- Steadies the lower end of a vertical ball screw on a moving ram. The screw is held lengthwise at its upper end, 1.2 m higher.
- Datum: screw axis, at the underside of the bearing; y toward the saddle, z up.
- Bearing: 6004, 42 mm outside, 12 mm wide. Below it a circlip, 27 mm across, turns with the shaft, which ends at z = -4.
- Ram: flat seat at y = -29 between two ribs 133.45 mm apart, with 9 mm holes at x = ±45, z = 4 for M8 screws from the front.
- Saddle: its face passes at y = 30.
- At the top of the stroke two 30 mm buffers strike the top face at x = ±48, y = 0. They take 55 J over 20 mm.
- The screw may run 30 K warmer than the ram.
- 60 a year.

The bearing only steadies the shaft, so its outer ring must be free to slide. A screw 1.2 m long and 30 K warmer grows 1200 x 30 x 12 x 10⁻⁶ = 0.43 mm, downward. The 42 mm seat therefore has its shoulder 1 mm below the ring. Under the shoulder a 36 mm hole lets the circlip turn freely.

The block is a 22 mm slice of S235 flat bar, 140 x 60 mm, milled to 133.35 x 57.15 mm, faced at both ends and bored from above. Bar as sold can be some tenths off in width, too much for the ribs. The milled width drops between the ram's ribs with 0.05 mm a side, which sets the block sideways without dowels. The depth clears the saddle by 1.85 mm.

The buffers load it hardest. If their force rises evenly it peaks at 2 x 55 J / 20 mm = 5.5 kN, 29 mm from the ram. About the lower edge, 11 mm under the screws, that pulls each M8 with 5.5 x 29 / 11 / 2 = 7.3 kN. Friction must hold the 5.5 kN itself. With a friction coefficient of 0.15, class 8.8 screws at 16 kN each would hold only 2 x 16 x 0.15 = 4.8 kN, and a full hit could slip the block. The two screws are therefore class 10.9, tightened to 24 kN each, which holds 2 x 24 x 0.15 = 7.2 kN.

The part in build123d (millimetres):

```python
"""Low block. z = 0 is its underside, 7 below the bearing's. The outer ring floats in its seat, 1 above the shoulder."""

import math
from build123d import *

FRONT = (0, -1, 0)
STANDING = (Align.CENTER, Align.CENTER, Align.MIN)
HANGING = (Align.CENTER, Align.CENTER, Align.MAX)


def row(pitch, count):
    return [(i - (count - 1) / 2) * pitch for i in range(count)]


PITCH = {3: 0.5, 4: 0.7, 5: 0.8, 6: 1, 8: 1.25, 10: 1.5, 12: 1.75, 16: 2, 20: 2.5}
Z_RANGE = [-920, 100]
BUFFER_H = 40
SCREW_OFF = 29  # behind the ram plate
BLOCK_W = 133.35
BLOCK_D = 57.15
NUT_HOUSING_Z = 1926
LOW_BLOCK_H = 22
LOW_BLOCK_Z = NUT_HOUSING_Z - BUFFER_H - Z_RANGE[1] - LOW_BLOCK_H
LOW_BLOCK_SCREWS = [(x, LOW_BLOCK_H / 2) for x in row(90, 2)]  # M8, class 10.9, tightened to 24 kN each
BEARING_6004 = (20, 42, 12, 27)
LOW_BEARING_Z = LOW_BLOCK_Z + 7


def facing(way, points):
    """Locations at the points, with z along `way`."""
    return [Plane(point, z_dir=way).location for point in points]


def drill(d, way, points, depth):
    """Holes into the face that looks toward `way`."""
    with Locations(*facing(way, points)):
        Cylinder(d / 2, depth, align=HANGING, mode=Mode.SUBTRACT)


def tap_blind(thread, way, points, depth):
    """Blind threads, with the tap drill three pitches deeper."""
    drill(thread, way, points, depth)
    drill(round(thread - PITCH[thread] + 0.01, 1), way, points, depth + 3 * PITCH[thread])


def bore(d, z, depth, lead=0.5):
    """A seat on the z axis that is open at height z, with its lead-in; a negative depth opens it downward."""
    down = math.copysign(1, depth)
    with BuildSketch(Plane.XZ) as half:
        Polygon((0, z), (d / 2 + lead, z), (d / 2, z - down * lead), (d / 2, z - depth), (0, z - depth), align=None)
    revolve(half.sketch, Axis.Z, mode=Mode.SUBTRACT)


def disc(d, z, height, mode=Mode.ADD):
    with Locations((0, 0, z)):
        Cylinder(d / 2, height, align=STANDING, mode=mode)


height = LOW_BLOCK_H
seat_d = BEARING_6004[1]
seat_depth = LOW_BLOCK_Z + LOW_BLOCK_H - LOW_BEARING_Z + 1
way_d = 36
screws = LOW_BLOCK_SCREWS

with BuildPart() as block:
    with Locations((0, -SCREW_OFF)):
        Box(BLOCK_W, BLOCK_D, height, align=(Align.CENTER, Align.MIN, Align.MIN))
    bore(seat_d, height, seat_depth)
    disc(way_d, 0, height, Mode.SUBTRACT)
    tap_blind(8, FRONT, [(x, -SCREW_OFF, z) for x, z in screws], 18)

result = block.part
```
